Half of a toy robot's left boot, on the side of the other leg. It closes the drive. Positions are (behind ankle, above floor); depth is from the boot's seam.
- Axle, 2 mm: (20, 11), ends 13 deep. Gear pins, 2 mm: (15.8, 20), (7.4, 14.7), (−2.6, 14.7), end 18.9 deep. The gears on these four end 8.3, 11.4, 14.5 and 17.6 deep.
- Motor shaft: (−12.5, 14.7), ends 18.9 deep.
- Gear case: two 2.2 screws at (1.5, 24.6) and (2.3, 5.6), 0.9 deep.
- Ankle pin, 5.85 mm, from the shin: (0, 30), tip 15.8 deep.
- Front roller, 9 across and 10 wide, on a 2 mm pin: (−27.5, 4.5). Link, 7 × 3, on a 3 mm pin: (18, 31).
- Outer half: three 2.2 screws. Motor leads leave at the top.
- The other boot's seam is 60 away. Hard floors; the robot can rock back over its rear wheel.
- 200,000 a year.

The motor's shaft decides the depth. It ends 18.9 mm from the seam, so with a 1.5 mm wall the boot is 20.5 mm deep here, and a shallow relief in the wall keeps the shaft from rubbing. Two such boots leave 19 mm between them.

The shell is black ABS, and it is also the gearbox's second side. A boss stands over each gear, 0.15 mm from its face, and holds the end of its pin or axle. Where the next gear would touch a boss, the boss is cut back. All these holes run along the draw, so one straight-opening mould sets the places of the axle and the three gear pins.

Further bosses take the ankle pin and the pins of roller and link. The case is screwed to two more, which shuts the drive before the outer half goes on. The screw wells open on this side, facing the other boot, where they show least.

The sole clears the floor by 1.5 mm. Under the heel a small skid comes down to 0.6 mm and catches the robot when it rocks back.

The model, in build123d:

```python
"""Left boot inner. X runs to the rear from the ankle, Y up from the floor, and the seam lies on Z = 0.
It is built as the right boot's half, with its depth along +Z, and mirrored at the end: in the result depth runs along -Z."""

import math
from functools import cache
from build123d import *

ANKLE_HIGH = 30
LINK_BACK, LINK_UP = 18, 1  # the leg link's pivots, from hip and ankle; the body's weight falls between leg and link and takes up their play
LIMB_WALL = 1.5
RIB = 1.1
DRAFT, FIT_DRAFT, SKIN_DRAFT = 0.7, 0.6, 1.5
GAP = 0.15  # round a piece that lies in another
GROOVE, GROOVE_DEEP = 1.2, 0.5
LIP, LIP_PLAY = 0.7, 0.1  # along the long seams the inner half of one shell's wall enters a rebate in the other's
LEAD_IN = 0.4
LIMB_SCREW = dict(d=2.2, length=6.5, pilot=1.75, boss=4.4, well=4.7, floor=1.2)
NEST = 0.8  # a boss enters the end of its well by this much
LINK_T = 3
LINK_W = 7
LINK_PIN = 3
LINK_PIN_L = 16
ANKLE_PIN = 6
RUN = 0.2
BOOT = [(0, -1), (14, -1), (26, -1), (34, 0.8), (36.3, 11), (34.6, 22), (29.5, 29.8), (19, 34.5), (7, 37), (-4, 36), (-13, 32), (-23, 26.6), (-32, 23.8), (-39.3, 18), (-42.8, 10.5), (-42, 3.3), (-35.5, -0.6), (-24, -1), (-12, -1)]
BOOT_SIDE = [(0, 7.5), (8, 7.5), (16, 7.6), (20, 8.8), (21.3, 12.5), (20.7, 17), (18, 20), (12.5, 21.8), (5.5, 22.4), (-2, 22.2), (-7.5, 21.4), (-11.5, 20.2), (-13.6, 18.2), (-14.8, 15.3), (-15.2, 12), (-14.8, 9.4), (-13.4, 7.9), (-10, 7.5), (-5, 7.5)]
BOOT_HALF, SOLE, SOLE_T = 20.5, 1.5, 1.2
SKID, SKID_HALF = [(31.9, 2.2), (32.1, 0.6, 0.4), (33.3, 0.6, 0.4), (33.5, 2.2)], 5  # under the heel; it catches the robot when it rocks back
WELT = [(-42.4, 11.7), (-32, 13.5, 22), (-20, 21.5)]
BOOT_SCREWS, BOOT_MEET = [(-37.3, 7.2), (27.3, 25), (7.5, 30)], 3
ANKLE_BOSS = (15.5, 20)
MODULE = 0.5
PINION_TEETH = 10
WHEEL_TEETH = 30
SHIFT = 0.3
CENTRES = MODULE * (PINION_TEETH + WHEEL_TEETH) / 2 - 0.05  # under load the play on the pins opens it by 0.2
AXLE, TRAIN_ANGLES = (20, 11), (115, 212, 180, 180)  # from the axle up the train to the motor
GEAR_W, PINION_W, GEAR_STEP, GEAR_PLAY = 2.5, 3.6, 3.1, 0.15
LAST_GEAR_Z, MOTOR_Z, CASE_Z, CASE_T = 5.3, 9.5, -0.4, 1.3
CASE_SCREWS = [(1.5, 24.6), (2.3, 5.6)]
PIN_D = 2
PIN_SEAT = 2.1
GEAR_PIN_L = 18
IDLER_PIN_L = 20
IDLER = (-27.5, 4.5)
IDLER_W = 10
TYRE_Z = (-9.5, -1.5)
AXLE_Z = (-14, 13)
MOTOR_L = 25
MOTOR_TAIL = (10, 2.3)


def rect(x0, x1, y0, y1, r=0):
    return [(x0, y0, r), (x1, y0, r), (x1, y1, r), (x0, y1, r)]


def polar(at, length, angle):
    return at[0] + length * math.cos(math.radians(angle)), at[1] + length * math.sin(math.radians(angle))


def corners(points):
    """Each corner of a closed outline: its place, the ways in and out, the outward normal, its radius, and whether it is convex."""
    flat = [Vector(p[0], p[1]) for p in points]
    sense = math.copysign(1, sum(a.cross(b).Z for a, b in zip(flat, flat[1:] + flat[:1])))
    for k, here in enumerate(flat):
        a, b = (here - flat[k - 1]).normalized(), (flat[(k + 1) % len(flat)] - here).normalized()
        yield here, a, b, (a + b).normalized().cross(Vector(0, 0, sense)), (*points[k], 0)[2], math.copysign(1, a.cross(b).Z * sense)


def outline(points, grow=0, z=0):
    """Lines and corner radii through the points, moved outward by grow."""
    turns = []
    for here, a, b, out, r, convex in corners(points):
        half = math.radians(a.get_angle(b)) / 2
        here, r = here + out * (grow / math.cos(half)) + Vector(0, 0, z), r and max(r + convex * grow, 0.1)
        run = r * math.tan(half)
        turns.append((here - a * run, here - out * (convex * r * (1 / math.cos(half) - 1)), here + b * run, r))
    edges = []
    for (start, middle, end, r), following in zip(turns, turns[1:] + turns[:1]):
        if r:
            edges.append(Edge.make_three_point_arc(start, middle, end))
        edges.append(Edge.make_line(end, following[0]))
    return Wire(edges)


def prism(points, tip, root, grow=0, draft=DRAFT):
    """A rib or pocket along Z: the outline at its tip, wider by the draft at its root."""
    if not draft:
        return Solid.extrude(Face(outline(points, grow, tip)), (0, 0, root - tip))
    return Solid.make_loft([outline(points, grow, tip), outline(points, grow + abs(root - tip) * math.tan(math.radians(draft)), root)], ruled=True)


def peg(at, d, tip, root, draft=DRAFT):
    """A boss or core pin along Z: d at its tip, wider by the draft at its root."""
    long, base = abs(root - tip), Plane((*at, tip), x_dir=(0.6, 0.8, 0), z_dir=(0, 0, root - tip))
    return Solid.make_cone(d / 2, d / 2 + long * math.tan(math.radians(draft)), long, base) if draft else Solid.make_cylinder(d / 2, long, base)


def turned(profile):
    """A body of revolution about Z from (radius, z) corners."""
    return Solid.revolve(Plane.XZ * Face(outline(profile)), 360, Axis.Z)


def beyond(side, level=0):
    """All that lies across the seam from the half on that side."""
    return prism(rect(-150, 150, -150, 200), level, level - side * 80, draft=0)


def quarter(n, count):
    """Points at even steps along a quarter of a superellipse, from (1, 0) to (0, 1); n = 2 is round, more is fuller."""
    fine = [(math.cos(t) ** (2 / n), math.sin(t) ** (2 / n)) for t in (math.pi / 2 * (k / 400) for k in range(400))] + [(0, 1)]
    run = [0]
    for a, b in zip(fine, fine[1:]):
        run.append(run[-1] + math.dist(a, b))
    for step in range(count + 1):
        k = min(sum(r <= run[-1] * step / count for r in run) - 1, 399)
        part = (run[-1] * step / count - run[k]) / (run[k + 1] - run[k])
        yield tuple(a + (b - a) * part for a, b in zip(fine[k], fine[k + 1]))


def pillow(rim, top, deep, n, inset, side, calm=0):
    """A smooth half body that swells from its rim on the seam to a flat top, sunk all over by inset. It runs a little past the seam.
    With calm, the rim's dents die out toward the top."""
    rims = [here - out * inset for here, _, _, out, _, _ in corners(rim)]
    tops = [here - out * (inset * min(1.5 / math.dist(p, q), 0.6) * (math.dist(top[0], top[len(top) // 2]) > 8)) for (here, _, _, out, _, _), p, q in zip(corners(top), rim, top)]
    spots = [0]
    for a, b in zip(rim, rim[1:] + rim[:1]):
        spots.append(spots[-1] + math.dist(a, b) ** 0.7)
    steps, lean = list(quarter(n, 10)), math.tan(math.radians(SKIN_DRAFT))
    sections = []
    for share, rise in [(1, -steps[1][1]), *steps[:-1], (steps[-2][0] / 4, 1)]:
        z = rise * (deep - inset)
        points = [t + (r - t) * (share * (1 - lean * z / (r - t).length)) + Vector(0, 0, side * z) for r, t in zip(rims, tops)]
        for _ in range(calm):
            points = [p + (a + b - p * 2) * (0.4 * (1 - share ** 3)) for a, p, b in zip(points[-1:] + points[:-1], points, points[1:] + points[:1])]
        sections.append(Wire([Edge.make_spline(points, periodic=True, parameters=spots)]))
    return Solid.make_loft(sections)


def joined(*bodies):
    return bodies[0].fuse(*bodies[1:])


def common(a, b):
    return Part(a.intersect(b).solids())


def less(a, *others):
    rest = a.cut(*others)
    return Part(rest.solids())


def well_post(at, meet, way, screw, long=45):
    """The tube round a screw's well, which opens toward way; the boss of the other half meets it at meet."""
    return peg(at, screw["well"] + 2 * RIB, meet - way * NEST, meet + way * long)


def well_holes(at, meet, way, screw, long=45):
    seat = meet + way * screw["floor"]
    return [peg(at, screw["well"], seat, meet + way * long), peg(at, screw["d"] + 0.3, seat + way, meet - way, 0), peg(at, screw["boss"] + 0.15, meet, meet - way * 2 * NEST, 0)]


def boss_post(at, meet, way, screw, long=35):
    return peg(at, screw["boss"], meet, meet - way * long)


def pilot_hole(at, meet, way, screw, deep=None):
    deep = deep or screw["length"] - screw["floor"] + 1.2
    r = screw["pilot"] / 2 + 0.03
    return Pos(*at, meet) * Rot(90 - 90 * way, 0, 0) * turned([(0, -deep), (r - deep * math.tan(math.radians(FIT_DRAFT)), -deep), (r, -0.4), (r + 0.4, 0), (r + 0.4, 0.1), (0, 0.1)])


def pin_hole(at, d, mouth, floor):
    """A blind hole for a pin or axle: d at its floor, with a lead-in at its mouth."""
    deep, way = abs(mouth - floor), math.copysign(1, mouth - floor)
    wide = d / 2 + deep * math.tan(math.radians(FIT_DRAFT))
    return Pos(*at, mouth) * Rot(90 - 90 * way, 0, 0) * turned([(0, -deep), (d / 2, -deep), (wide, -LEAD_IN), (wide + LEAD_IN, 0), (wide + LEAD_IN, 0.1), (0, 0.1)])


def seam_plan(skin, start, end):
    """A skin's outline on the seam, drawn out along Z."""
    return joined(*(Solid.extrude(Pos(0, 0, start) * face, (0, 0, end - start)) for face in skin.intersect(Plane.XY).faces()))


def past_lip(skin, wall, side):
    """All that lies across the seam, but for the lip."""
    return less(beyond(side), seam_plan(skin((wall + LIP_PLAY) / 2, side), side, -side * LIP))


def rebate(skin, wall, side):
    """Room for the other half's lip."""
    return seam_plan(skin((wall - LIP_PLAY) / 2, side), -side, side * (LIP + LIP_PLAY))


def height(skin, at, side):
    """How far that side of a skin lies from the seam there."""
    return max(side * hit.Z for hit, _ in skin.find_intersection_points(Axis((*at, 0), (0, 0, side))))


def cored(at, meet, way, screw, skin):
    """A pilot hole that runs on to the wall under its boss."""
    return pilot_hole(at, meet, way, screw, min(height(skin, polar(at, screw["pilot"] / 2, turn), -way) for turn in (45, 135, 225, 315)) + way * meet - 0.2)


def grooves(paths, skin, side, crowd=1):
    """V cutters for panel lines: each path is laid along Z onto the skin. crowd = 2 suits one that starts on the steep by the seam."""
    cutters = []
    for path in paths:
        line = Wire([edge for edge in outline([*path, (200, 300)]).edges() if edge.length < 90])
        count = max(round(line.length / 0.9), 3)
        hits = [max(skin.find_intersection_points(Axis(line @ ((k / count) ** crowd) + Vector(0, 0, side * 60), (0, 0, -side))), key=lambda hit: side * hit[0].Z) for k in range(count + 1)]
        sections = []
        for k, (here, out) in enumerate(hits):
            wide = (hits[min(k + 1, count)][0] - hits[max(k - 1, 0)][0]).cross(out).normalized() * (0.7 * GROOVE)
            sections.append((here - out * GROOVE_DEEP, here + out * (0.4 * GROOVE_DEEP) + wide, here + out * (0.4 * GROOVE_DEEP) - wide))
        rails = [Edge.make_spline(list(points), parameters=list(range(count + 1))) for points in zip(*sections)]
        faces = [Face.make_surface_from_curves(rails[k - 1], rails[k]) for k in range(3)] + [Face(Wire.make_polygon(sections[k])) for k in (0, -1)]
        cutters.append(Solid(Shell(faces)).fix())
    return cutters


def from_front(points, back, grow=0, middle=0):
    """A prism along X through an outline (z, y), from the front to back."""
    return Location(Plane((0, 0, middle), x_dir=(0, 0, 1), z_dir=(-1, 0, 0))) * prism(points, -back, 50, grow, 0)


LINK_FOOT = (LINK_BACK, ANKLE_HIGH + LINK_UP)


def train():
    """The axle, the three gear pins and the motor."""
    places = [AXLE]
    for angle in TRAIN_ANGLES:
        places.append(polar(places[-1], CENTRES, angle))
    return places


def gear_z(k):
    """The end of the pinion of the k-th compound gear, counted from the axle."""
    return LAST_GEAR_Z + (k - 1) * GEAR_STEP


GEAR_CLEAR = MODULE * (WHEEL_TEETH + 2 - 2 * SHIFT) + 0.6
CASE_TOP = CASE_Z + CASE_T


@cache
def boot_skin(inset, side):
    slope = math.tan(math.radians(DRAFT))
    level = SOLE + inset * SOLE_T / LIMB_WALL
    with BuildPart() as skin:
        add(pillow(BOOT, BOOT_SIDE, BOOT_HALF, 2.2, inset, side))
        add(sole_cut(level, slope, side), mode=Mode.SUBTRACT)
    return skin.part


def sole_cut(level, slope, side):
    return from_front([(-side * 10, -10), (side * 30, -10), (side * 30, level + 30 * slope), (-side * 10, level - 10 * slope)], 50)


@cache
def boot_inside(side):
    return joined(boot_skin(LIMB_WALL / 2, side), beyond(side))


def boot_openings(side):
    """For the tyre, the idler, the wires and the link."""
    link = rect(LINK_BACK - LINK_W / 2 - 1.2, LINK_BACK + LINK_W / 2 + 1.2, 30, 40)
    windows = [prism(points, side * half, -2 * side) for points, half in ((rect(IDLER[0] - 4.9, IDLER[0] + 4.9, -1, 4.5), IDLER_W / 2 + 0.2), (rect(-3, 3, 33, 40), 3.2), (link, LINK_T / 2 + 2 * GAP))]
    return windows + [prism(rect(AXLE[0] - 8.2, AXLE[0] + 8.2, -1, 4), TYRE_Z[0] - 1.2, 1)] * (side < 0)


def ankle_hole(side):
    return pin_hole((0, ANKLE_HIGH), ANKLE_PIN - 0.03, side * ANKLE_BOSS[1], side * (ANKLE_BOSS[0] - 1.5))


def boot_uppers(inset, side):
    """The sole is too thin for a lip."""
    return less(boot_skin(inset, side), prism(rect(-50, 50, -5, 5 + side * GAP), -5, 5, draft=0))


def motor_seat():
    """Two arcs take the boss on the motor's end cap; its tags lie between them."""
    (x, y), face = train()[4], MOTOR_Z - MOTOR_L - 0.3
    return common(peg((x, y), MOTOR_TAIL[0] + 2.8, face, -BOOT_HALF + 0.7), prism(rect(x - 8, x + 8, y - 3.6, y + 3.6), face, -BOOT_HALF + 0.7))


@cache
def boot_half(side):
    inside, hollow, places, wall = boot_inside(side), boot_skin(LIMB_WALL, side), train(), side * (BOOT_HALF - 0.7)

    def boss(at, d, tip):
        return common(peg(at, d, tip, wall), inside)

    with BuildPart() as half:
        add(boot_skin(0, side))
        add([hollow, *boot_openings(side)], mode=Mode.SUBTRACT)
        add(past_lip(boot_uppers, LIMB_WALL, side) if side > 0 else [beyond(side), rebate(boot_uppers, LIMB_WALL, side)], mode=Mode.SUBTRACT)
        add(grooves([WELT], boot_skin(0, side), side, 2), mode=Mode.SUBTRACT)
        add(prism(SKID, side * SKID_HALF, 0))
        # bosses for the ankle and for the pins of idler and link
        add([less(peg((0, ANKLE_HIGH), ANKLE_PIN + 2.8, side * ANKLE_BOSS[1], side * 8), boot_skin(LIMB_WALL / 3, side)), boss((0, ANKLE_HIGH), ANKLE_PIN + 2.6, side * ANKLE_BOSS[0])])
        add([boss(IDLER, 4.4, side * (IDLER_W / 2 + 0.2)), boss(LINK_FOOT, LINK_PIN + 2.4, side * (LINK_T / 2 + GAP))])
        if side > 0:
            add([common(well_post(at, BOOT_MEET, 1, LIMB_SCREW), inside) for at in BOOT_SCREWS])
            add([boss(at, LIMB_SCREW["boss"] - 0.2, CASE_TOP) for at in CASE_SCREWS])
            add(common(prism(rect(CASE_SCREWS[1][0] - 1.5, CASE_SCREWS[1][0] + 1.5, SOLE, CASE_SCREWS[1][1] - 1.2), CASE_TOP + 0.5, wall), inside))
            tops = [gear_z(k) + PINION_W + GEAR_W + GEAR_PLAY for k in range(4)]
            for k in range(4):  # each boss is relieved for the next gear toward the motor
                add(less(boss(places[k], 4.6, tops[k]), peg(places[k + 1], GEAR_CLEAR * (k < 3) or 8, BOOT_HALF - LIMB_WALL - 0.5, 0)))
            add([pin_hole(places[k], PIN_SEAT, tops[k], CASE_TOP + GEAR_PIN_L + 0.5) for k in (1, 2, 3)], mode=Mode.SUBTRACT)
            add([pin_hole(AXLE, PIN_SEAT, tops[0], AXLE_Z[1] + 0.5), *(cored(at, CASE_TOP, -1, LIMB_SCREW, hollow) for at in CASE_SCREWS)], mode=Mode.SUBTRACT)
            for at in BOOT_SCREWS:
                add(well_holes(at, BOOT_MEET, 1, LIMB_SCREW), mode=Mode.SUBTRACT)
        else:
            add([common(boss_post(at, BOOT_MEET, 1, LIMB_SCREW), inside) for at in BOOT_SCREWS])
            add([boss(AXLE, 4.6, TYRE_Z[0] - 1), less(motor_seat(), pin_hole(places[4], MOTOR_TAIL[0] + RUN, MOTOR_Z - MOTOR_L - 0.3, -BOOT_HALF))])
            add([pin_hole(AXLE, PIN_SEAT, TYRE_Z[0] - 1, AXLE_Z[0] - GEAR_PLAY), *(cored(at, BOOT_MEET, 1, LIMB_SCREW, hollow) for at in BOOT_SCREWS)], mode=Mode.SUBTRACT)
        add(peg(places[4], PIN_D + 1, side * (BOOT_HALF - 1), side * (BOOT_HALF - 2), 0), mode=Mode.SUBTRACT)  # clears the end of the motor's shaft
        add([ankle_hole(side), pin_hole(IDLER, PIN_SEAT, side * (IDLER_W / 2 + 0.2), side * (IDLER_PIN_L / 2 + 0.3))], mode=Mode.SUBTRACT)
        add(pin_hole(LINK_FOOT, LINK_PIN + 0.02, side * (LINK_T / 2 + GAP), side * (LINK_PIN_L / 2 + 0.3)), mode=Mode.SUBTRACT)
    return half.part


piece = boot_half(1)
plane = Plane.XY

with BuildPart() as twin:
    add(mirror(piece, about=plane, mode=Mode.PRIVATE))

result = twin.part
```
